We need the shaft on which a quadcopter's arm folds. It stands upright between two horizontal plates, each 1.5 mm thick and 36 mm apart, and turns in a bush of 15 mm bore at each plate. Take the point midway between the plates as datum. A plug on the arm's root surrounds the shaft from 9 mm below to 9 mm above it, also with a 15 mm bore, and must turn with it. The plug carries a 3 mm dowel at datum height, square to the arm and on the left as one looks outward along it; its inner end stops 6.1 mm from the shaft's axis.

Three 3 mm motor leads, a 2 mm lead and, on one arm, a 1.8 mm cable come out of the arm along its axis. They must go up through the top plate without being pinched as the arm swings by up to 131.5°. At full thrust the rotor lifts with 46 N, 515 mm from the shaft. 800 a year.

The leads have to pass through the middle of a loaded pivot, so the shaft is a tube: 14.95 mm outside, 12 mm bore and 39 mm long, flush with both plates. It is turned from 7075 bar in two chuckings.

The arm's 24 N m becomes 630 N at each plate. At the plug's face, 9.75 mm from the plate's middle, that bends the shaft with 6.1 N m; a section modulus of 192 mm³ gives 32 MPa. The wall could be thin, and the bore takes the room.

The leads enter by an 11 mm port that faces along the arm, 1 mm above the middle because they turn upward there. Its edges, outside and in the bore, are rounded to 0.5 mm, which eases the leads in and leaves 0.475 mm of the wall straight between the rounds; tumbling rounds the edges that are left. A countersink to 14 mm would be 1.5 mm deep in a wall of 1.475 mm, and leave a 45° knife edge in the bore, just where the leads turn upward and can be cut. One to 12 mm would spare the bore, but miss the port's sides, where it meets the shaft's outside at 43°. The whole port lies within the plug's 18 mm, where the bonded plug backs the wall on both sides of it. A 3.1 mm hole takes the dowel, which sets the port's direction and stops the shaft turning in the plug. The bore's ends are chamfered by 0.5 mm for the leads.

The part in build123d (millimetres):

```python
"""Pivot shaft. Pinned and bonded in the plug, it reaches through both plates: the rotor's moment goes into them as push and pull, 630 N at full thrust. The leads come in by the port, on +x."""

from build123d import *

LEAD_IN = 0.5
BASE = (Align.CENTER, Align.CENTER, Align.MIN)
PLATE_T, PLATE_GAP = 1.5, 36
PIVOT_D, PIVOT_PLAY, PIVOT_BORE, PIVOT_PORT, PIVOT_PORT_RISE, PORT_ROUND = 15, 0.05, 12, 11, 1, 0.5
PIVOT_LENGTH = PLATE_GAP + 2 * PLATE_T
PIN_HOLE = 3.1


def outline(corners):
    """A flat face through corners (x, y) or (x, y, radius)."""
    face = Face(Wire.make_polygon([c[:2] for c in corners]))
    for corner in corners:
        if len(corner) > 2:
            face = face.fillet_2d(corner[2], [face.vertices().sort_by_distance(corner[:2])[0]])
    return face if face.normal_at().Z > 0 else -face


def half_section(corners):
    """Corners (radius, z), as the face that is revolved about z."""
    return Plane.XZ * outline(corners)


def polar(radius, angle):
    return Vector(radius, 0).rotate(Axis.Z, angle)


def radial(z, angle):
    """A place on the z axis, with its own z pointing outward at an angle from x."""
    return Plane((0, 0, z), z_dir=polar(1, angle)).location


r, b, end = (PIVOT_D - PIVOT_PLAY) / 2, PIVOT_BORE / 2, PIVOT_LENGTH / 2
with BuildPart() as shaft:
    # The section starts opposite the port, so that no seam crosses the edges to be rounded
    revolve(Rot(0, 0, 180) * half_section([(b + LEAD_IN, -end), (r - 0.3, -end), (r, 0.3 - end), (r, end - 0.3), (r - 0.3, end), (b + LEAD_IN, end), (b, end - LEAD_IN), (b, LEAD_IN - end)]), Axis.Z)
    with Locations(radial(PIVOT_PORT_RISE, 0)):
        Cylinder(PIVOT_PORT / 2, PIVOT_D, align=BASE, mode=Mode.SUBTRACT)
    fillet(shaft.edges().filter_by(GeomType.BSPLINE), PORT_ROUND)  # the port's edges, outside and in the bore
    with Locations(radial(0, 90)):
        Cylinder(PIN_HOLE / 2, PIVOT_D, align=BASE, mode=Mode.SUBTRACT)

result = shaft.part
```
